The ends of two steel axles in a prosthetic knee lie open at the sides of its bodies, and need a cover against lint and water. Each end lies flush with the floor of a round recess, 12 mm across and 1.6 mm deep, in an anodised aluminium cheek. An arm swings close outside, so nothing may stand above the cheek's surface. The cover carries no load, as the axle is held by other means, but it must stay put through years of walking and washing. It is pushed in by hand or with a light press, and may be spoilt when the axle is taken out for repair. There are four in a knee: 1,600 a year.

Since the cover may be thrown away at a repair, it should be cheap and hold itself. I turn it from acetal rod, which takes up little water and is springy enough for a press fit. At 1,600 a year a mould isn't needed for such a plain disc.

It is 1.6 mm thick and fills the recess flush. The diameter is 12.08 mm, 0.08 mm over the recess. A groove 0.5 mm wide, down to 11.4 mm, leaves a narrow band at the inner edge that can yield as it goes in and then grips the wall. The inner edge tapers to 11.4 mm over 0.4 mm, so the cap centres itself before it starts to press.

CAD program (CadQuery, mm):

```python
"""Axle cap."""

import cadquery as cq

CAP_D, CAP_T = 12, 1.6
CAP_BARB = (11.4, -0.9, 0.5)  # diameter, lower flank and width of the groove behind the cap's barb
PRESS = 0.04


def half_section(outline):
    """The half section of a turned piece from its (diameter, z) outline."""
    points = [(0, outline[0][1]), *[(d / 2, z) for d, z in outline], (0, outline[-1][1])]
    return cq.Workplane("XZ").polyline(points).close()


def groove(inner, outer, foot, width):
    """A square ring about z, to cut a groove with."""
    return cq.Workplane("XY", origin=(0, 0, foot)).circle(outer / 2).circle(inner / 2).extrude(width)


AXLE_CAP = [(CAP_D - 0.6, -CAP_T), (CAP_D + 2 * PRESS, -CAP_T + 0.4), (CAP_D + 2 * PRESS, 0)]


def make_axle_cap():
    cap = half_section(AXLE_CAP).revolve(360, (0, 0, 0), (0, 1, 0))
    return cap.cut(groove(CAP_BARB[0], 2 * CAP_D, *CAP_BARB[1:]))


result = make_axle_cap()
```
